A road wheel of a 120 kg tracked robot turns on a stub axle outside the hull. This part carries the stub on the hull's wall.

Requirements, measured from the wheel's axis and the wall's outer face:
- The wall is 6 mm stainless 304, must stay unpierced, and ends 38 mm below the axis.
- The stub's flange, 70 mm across and 8 mm thick, seats 20 mm out from the wall.
- Behind the flange is a centring spigot of 19.96 mm diameter, 6 mm long.
- Four M8 × 20 screws hold the flange, on a 36 mm square.
- Worst load: the robot's whole weight, 1.2 kN, upward, 69 mm out from the wall.
- Slurry and hosing, always.
- 600 pieces a year.

I need 20 mm of solid metal that can be welded to a stainless wall, so this is a block laser-cut from 20 mm 304 plate. The plate's thickness sets the flange's position by itself.

The load sits 49 mm outside the pad's face. Shared by two screws over the 36 mm square, it pulls each with 1,200 × 49/36/2 = 820 N, which is light for M8. The screws reach 12 mm into the pad, so I tap 14 mm deep. The holes stop inside the plate.

A 20 mm bore takes the stub's spigot, reamed for centring, with a small countersink to lead it in. It can run right through because the wall closes it.

The pad is 76 mm long and 62 mm high. At that height its lower edge is 31 mm below the axis, which leaves 7 mm of wall for the weld. The corners have 12 mm radii, so the seam runs round without a stop.

The part in CadQuery (millimetres):

```python
"""Axle pad."""

import math
import cadquery as cq

WALL_Y = 186
COARSE = {3: 0.5, 4: 0.7, 5: 0.8, 6: 1, 8: 1.25, 10: 1.5, 12: 1.75}
SHORT_RUN_ON = 1.6  # pitches that the drill goes past a bottoming tap
STUB_Y = 206
STUB_PILOT = 20
STUB_SQUARE = 36
AXLE_PAD, PAD_THREAD = (76, 62, STUB_Y - WALL_Y), 14
STUB_HOLES = [(x * STUB_SQUARE / 2, y * STUB_SQUARE / 2) for x in (-1, 1) for y in (-1, 1)]


def drill_depth(size, thread, run_on=3):
    return thread + run_on * COARSE[size]


def tapped_section(size, top, thread, run_on=3):
    """A blind tapped hole with the tap drill's run-on, in pitches, and its 140 degree point."""
    core, floor = (size - COARSE[size]) / 2, top - drill_depth(size, thread, run_on)
    return (
        cq.Workplane("XZ")
        .polyline([
            (0, top),
            (0, floor - core * math.tan(math.radians(20))),
            (core, floor),
            (core, top - thread),
            (size / 2, top - thread),
            (size / 2, top),
        ])
        .close()
    )


def blind_hole(size, top, thread, run_on=SHORT_RUN_ON):
    return tapped_section(size, top, thread, run_on).revolve(360, (0, 0, 0), (0, 1, 0))


part = (
    cq.Workplane("XY")
    .box(*AXLE_PAD, centered=(True, True, False))
    .edges("|Z")
    .fillet(12)
    .faces(">Z")
    .workplane(origin=(0, 0, AXLE_PAD[2]))
    .cskHole(STUB_PILOT, STUB_PILOT + 1, 90)
)
for x, y in STUB_HOLES:
    part = part.cut(blind_hole(8, AXLE_PAD[2], PAD_THREAD).translate((x, y, 0)))

result = part
```
